The refrigerator's main door shuts itself with a torsion spring, which stands in an upright steel tube in the door's lower corner. Please design the piece that ties the spring's upper end to that tube.

The tube is 24 mm outside and 21 mm in bore. The spring is 20 mm outside and 13 mm inside. It ends in a tang of 3.5 mm wire, straight for 7.7 mm across the axis, with its centre 4.9 mm below the tube's upper end.

The spring turns your piece with up to 2.9 N m. Fitters can rehang the door, so that torque may act either way. The spring is pushed up blind from below, and the door can lift 3 mm in use. Foam is poured round the tube and must not get inside. Both corners are equipped, which makes 2,000 pieces a year.

The piece has to hold a tang against 2.9 N m in either direction, and close the tube. It is turned from S235 bar, which welds readily to the steel tube, and is zinc-plated after welding. The zinc hardly reaches the journal and its slot, which then sit some 215 mm up a blind bore, so the spring's upper end must go in well greased.

- **Head, 24 x 8 mm.** It matches the tube's outside, so the weld runs round a flush joint and the foam stays out. Its thickness gives a collet something to grip while the slot is cut.
- **Journal, 9.9 mm across and 12 mm long.** It reaches down inside the 13 mm coil with 1.5 mm of room all round, as the coil shrinks when it is wound up. A 0.5 mm chamfer helps the unseen spring to find it.
- **Slot, 4.5 mm wide.** The 3.5 mm tang drops in with 1 mm to spare. Its two walls take about 2,900 / 7.7 = 380 N each, whichever way the door is hung.
- **Slot, 9 mm deep.** The prongs reach about 5 mm past the tang, so it stays caught when the door lifts 3 mm.

CAD program (build123d, mm):

```python
"""Spring anchor, drawn upside down: z = 0 is the tube's upper end, and +z points down into the tube."""

from build123d import *

PIVOT_D = 9.9
CLOSER_TUBE = (24, 1.5)
ANCHOR_L = 12
ANCHOR_HEAD = 8
FORK_W = 4.5
FORK_L = 9
UP = (Align.CENTER, Align.CENTER, Align.MIN)
CUT = Mode.SUBTRACT


def block(x, y, z, mode=Mode.ADD):
    """A box between two values on each axis."""
    with Locations((min(x), min(y), min(z))):
        Box(*(abs(b - a) for a, b in (x, y, z)), align=Align.MIN, mode=mode)


def rod(d, z, mode=Mode.ADD):
    """A cylinder on the z axis between two heights."""
    with Locations((0, 0, min(z))):
        Cylinder(d / 2, abs(z[1] - z[0]), align=UP, mode=mode)


def turned(profile):
    """Points (radius, z) revolved about z."""
    with BuildPart() as p:
        with BuildSketch(Plane.XZ):
            Polygon(*profile, align=None)
        revolve(axis=Axis.Z)
    return p.part


def fork(length):
    """A journal whose slotted end takes a tang of the closer spring."""
    r = PIVOT_D / 2
    with BuildPart() as p:
        add(turned([(0, 0), (r, 0), (r, length - 0.5), (r - 0.5, length), (0, length)]))
        block((-r, r), (-FORK_W / 2, FORK_W / 2), (length - FORK_L, length), CUT)
    return p.part


with BuildPart() as p:
    rod(CLOSER_TUBE[0], (-ANCHOR_HEAD, 0))
    add(fork(ANCHOR_L))

result = p.part
```
